- The spine between a robot tractor and the ball picker that it pushes.
- Datum: front end of the spine, distances rearward.
- Ends: it butts against a cross tube at 0 and another at 960 mm. Both are 40 mm square and at the same height.
- Two shorter cross tubes, also 40 mm high, meet its sides at 30 to 70 mm.
- Two 6 mm leads enter through the rear cross tube and must leave downward at 53 mm, through a push-in rubber grommet for a 20 mm hole.
- Room: the baskets on either side leave a slot 200 mm wide, and rise past the spine when they tip.
- Loads when one side of the picker hits a stump: 640 N m sideways along the whole length, and up to 430 N m vertically towards the front.
- Outdoors; 200 a year.

Sideways bending is the larger load, so I lay a rectangular tube flat: 60 mm wide and 40 mm high, with a 3 mm wall. Its height matches all the cross tubes, so the faces line up for welding, and it leaves 70 mm to the basket on each side.

Sideways, 640 N m over 8,690 mm³ gives 74 MPa. The weakest place is the 20 mm hole in the underside, 53 mm from the front, where the leads drop out. The vertical moment there is about 400 N m, and the reduced section of 5,130 mm³ sees 78 MPa. Together that is at most 152 MPa at the lower corner, within the 235 MPa of S235.

The tube is sawn square to 960 mm and drilled in a jig. The leads run inside, where the baskets can't catch them. It is powder coated with the welded boom.

The model, in CadQuery:

```python
"""Boom tube. The origin is its middle, with x to the rear and z up; YOKE_X, RUNG_X and BEAM_X count from the tractor's front axle."""

import cadquery as cq

TUBE = (40, 40, 3)
BOOM_TUBE = (60, 40, 3)
T = TUBE[0]
TUBE_CORNER = 1.5
CABLE_HOLE = 20
YOKE_X = -445
RUNG_X = (-1425, -1355)
BEAM_X = -1352


def tube_bore(section, length):
    width, height, wall = section
    return (
        cq.Workplane("XY")
        .box(length, width - 2 * wall, height - 2 * wall)
        .edges("|X")
        .fillet((TUBE_CORNER - 1) * wall)
    )


def make_tube(section, length):
    width, height, wall = section
    return (
        cq.Workplane("XY")
        .box(length, width, height)
        .edges("|X")
        .fillet(TUBE_CORNER * wall)
        .cut(tube_bore(section, length))
    )


BOOM_FROM, BOOM_TO = RUNG_X[0] + T / 2, YOKE_X
BOOM_MID = (BOOM_FROM + BOOM_TO) / 2


def make_boom_tube():
    cable_hole = (
        cq.Workplane("XY", origin=(BEAM_X - BOOM_MID, 0, -T / 2))
        .circle(CABLE_HOLE / 2)
        .extrude(5, both=True)
    )
    return make_tube(BOOM_TUBE, BOOM_TO - BOOM_FROM).cut(cable_hole)


result = make_boom_tube()
```
